- Role: closes the front of a robot's elbow round the turning forearm, and carries the shaft seal there.
- Datum: the forearm's axis and the elbow's front face; forward is positive.
- Elbow: bore Ø114, free to a depth of 11, where the Ø88 nose of the forearm's reducer begins, with screw heads from 12; eight M5 threads on Ø129 from 22.5°; a reamed 4 mm dowel hole at 180°, radius 64.5.
- Seal: 80 × 100 × 10, pressed in from the rear.
- Forearm: Ø80 up to 11 ahead of the face, then Ø82. It turns ±210°.
- To set the axis's zero, a 5 mm pin is pushed in radially at 90°, 5 ahead of the face, into a hole in the forearm.
- Weld spatter and grinding dust outside, no load but the seal's drag.
- Yearly need: 300.

The seal must run true to the forearm, so its seat and the spigot that centres the ring are turned in one chucking. I turn the ring from 6061 tube, which wastes less than solid bar.

The spigot is 113.88 mm wide and 9 mm deep. Its 100 mm seal seat runs 1 mm past the elbow's face, which gives the seal its full 10 mm. In front of it the bore narrows to 83.5 mm, a shoulder for the seal that clears the forearm by 1.75 mm.

The flange is 146 mm wide and 9 mm thick. Screw heads sink 5.5 mm into it. The zero pin's hole lies in the middle of the 8 mm lip ahead of the seal, with 1.5 mm of metal on each side. Zero depends on the ring's angle, so it has a reamed dowel hole. Without a dowel, screw clearance would allow 0.25 / 64.5 = 0.22°.

CAD program (FreeCAD, mm):

```python
"""Front ring. Z runs forward along the forearm's axis, and the elbow's front face lies at z = 246."""

import FreeCAD as App
import Part
from FreeCAD import Vector
from math import cos, radians, sin

CLEARANCE = {3: 3.4, 4: 4.5, 5: 5.5, 6: 6.6, 8: 9, 16: 18}
COUNTERBORE = {3: 6, 4: 8, 5: 9.5, 6: 11, 8: 14}
EDGE = 0.5
EASY = 0.12
ZERO_PINS = {2: 10, 3: 6, 4: 5}  # by axis: the setting pin that passes through one link into the next only at the axis's zero


def polar(radius, angle):
    return Vector(radius * cos(radians(angle)), radius * sin(radians(angle)), 0)


def ring(circle, count, first=0):
    """Evenly spaced spots on a pitch circle."""
    return [polar(circle / 2, first + 360 * k / count) for k in range(count)]


def between(spots, *numbers):
    """Spots on a ring of screws, each midway from that screw to the next."""
    return [(spots[k] + spots[k + 1]).normalize() * spots[k].Length for k in numbers]


def up(z):
    return Vector(0, 0, z)


def half_section(outside, inside):
    """The section to revolve about Z, between two lines of (diameter, z)."""
    points = [Vector(d / 2, 0, z) for d, z in [*outside, *reversed(inside)]]
    return Part.Face(Part.makePolygon(points + points[:1]))


LIP_SEAL = (80, 100, 10)
BARREL_FRONT = 246
FRONT_RING_D, FRONT_RING_T, FRONT_BORE, FRONT_RING_SPOTS = 146, 9, 114, ring(129, 8, 22.5)
FRONT_RING_PINS = between(FRONT_RING_SPOTS, 3)
TUBE_D = 82

LIP_SEAL_AT, FRONT_RING_END = BARREL_FRONT - 9, BARREL_FRONT + FRONT_RING_T
SPIGOT_D, BORE_D = FRONT_BORE - EASY, TUBE_D + 1.5
SEAL_END = LIP_SEAL_AT + LIP_SEAL[2]
OUTER_EDGE = 1

# Proud corners are chamfered.
outside = [
    (SPIGOT_D - 2 * OUTER_EDGE, LIP_SEAL_AT),
    (SPIGOT_D, LIP_SEAL_AT + OUTER_EDGE),
    (SPIGOT_D, BARREL_FRONT),
    (FRONT_RING_D - 2 * OUTER_EDGE, BARREL_FRONT),
    (FRONT_RING_D, BARREL_FRONT + OUTER_EDGE),
    (FRONT_RING_D, FRONT_RING_END - OUTER_EDGE),
    (FRONT_RING_D - 2 * OUTER_EDGE, FRONT_RING_END),
]
inside = [
    (LIP_SEAL[1] + 2 * EDGE, LIP_SEAL_AT),
    (LIP_SEAL[1], LIP_SEAL_AT + EDGE),
    (LIP_SEAL[1], SEAL_END),
    (BORE_D + 2 * EDGE, SEAL_END),
    (BORE_D, SEAL_END + EDGE),
    (BORE_D, FRONT_RING_END - EDGE),
    (BORE_D + 2 * EDGE, FRONT_RING_END),
]
piece = half_section(outside, inside).revolve(Vector(0, 0, 0), Vector(0, 0, 1), 360)

holes = []

# Counterbored clearance holes for the M5 screws
for spot in FRONT_RING_SPOTS:
    holes.append(Part.makeCylinder(CLEARANCE[5] / 2, FRONT_RING_T + 2, spot + up(BARREL_FRONT - 1)))
    holes.append(Part.makeCylinder(COUNTERBORE[5] / 2, 5.5 + 1, spot + up(FRONT_RING_END - 5.5)))

# Dowel pin hole, through the flange
for spot in FRONT_RING_PINS:
    holes.append(Part.makeCylinder(4 / 2, FRONT_RING_T + 2, spot + up(BARREL_FRONT - 1)))

# Hole for the setting pin of axis 4, through the wall along Y
holes.append(
    Part.makeCylinder(
        ZERO_PINS[4] / 2,
        (FRONT_RING_D - TUBE_D) / 2 + 1,
        Vector(0, TUBE_D / 2, BARREL_FRONT + 5),
        Vector(0, 1, 0),
    )
)

result = piece.cut(holes)
Part.show(result)
```
